- Holds the two pivot pins on which a greenhouse robot's wheel arm swings through 7°.
- Datum: the pivot axis, parallel to a flat side plate and 18 mm off its outer face; x along the axis from the block's middle, z up.
- The arm's two cheeks have their inner faces at x ±51. A bush flange of 1 mm lies on each, and 0.2 mm of end play is wanted per side.
- Pins: shoulder screws, 12 mm shoulder, M10 thread 16 mm long, one from each end.
- Side plate: four M6 cap screws at x ±30, z ±14. Two end in the plate, two go on into a frame behind it.
- Load: 5.3 kN away from the plate and 0.9 kN upward, shared by both pins.
- Splash water and mud. Four per robot, 48 a year.

The cheeks fix the length: 2 x (51 − 1 − 0.2) = 99.6 mm. The rest follows from fitting two M10 threads and four M6 screws into one small block. It is milled from 6061-T6 flat bar in three set-ups.

Each end has an M10 hole 20 mm deep, so the 16 mm thread goes fully home and the pin's shoulder seats on the end face. That is 1.6 diameters of thread in aluminium.

The holes for the M6 screws lie 14 mm above and below the axis. Their counterbores, 11 mm across, leave 3.5 mm of metal beside the pin's thread. They sink the heads 9 mm into the 28 mm thick block, with 19 mm of metal under them. The pull of 5.3 kN comes to about 1.3 kN a screw, well within an M6.

A height of 44 mm leaves 2.5 mm outside the counterbores. The corners have a 4 mm radius.

CAD program (OpenSCAD, mm):

```openscad
// Pivot block. Lies on the side plate between the cheeks, with a pivot pin screwed into each end.
// Drawn lying down: z = 0 is the side plate's outer face and z points away from it, y is up, and the pivot axis runs along x at y = 0, z = 18.

$fn = 96;
eps = 0.01;

clear_6 = 6.6;
cap_head_6 = 10;
// ISO 7379: thread, its length
size = 10;
thread = 16;

tub_w = 430;
side_t = 12;
side_in = tub_w / 2;
side_out = side_in + side_t;
bulkhead_x = 30;
pivot_u = 245;
bush_flange = 1;
bush_end_play = 0.2;
leg_x = 55;
cheek_t = 8;

block_l = 2 * (leg_x - cheek_t / 2 - bush_flange - bush_end_play);
block_h = 44;
block_t = 28;
block_pitch = 28;
block_seat = 19;

// Drills down from the origin.
module drill(d, depth) {
    translate([0, 0, -depth])
        cylinder(d = d, h = depth + eps);
}

module oblong(l, w, radius) {
    offset(r = radius)
        offset(delta = -radius)
            square([l, w], center = true);
}

difference() {
    linear_extrude(block_t)
        oblong(block_l, block_h, 4);

    // all four hold the pivot block
    for (x = [bulkhead_x, -bulkhead_x], a = [-1, 1])
        translate([x, a * block_pitch / 2, block_t]) {
            drill(clear_6, block_t + eps);
            drill(cap_head_6 + 1, block_t - block_seat);
        }

    for (a = [-1, 1])
        translate([a * block_l / 2, 0, pivot_u - side_out])
            rotate([0, a * 90, 0])
                drill(size, thread + 4);
}
```
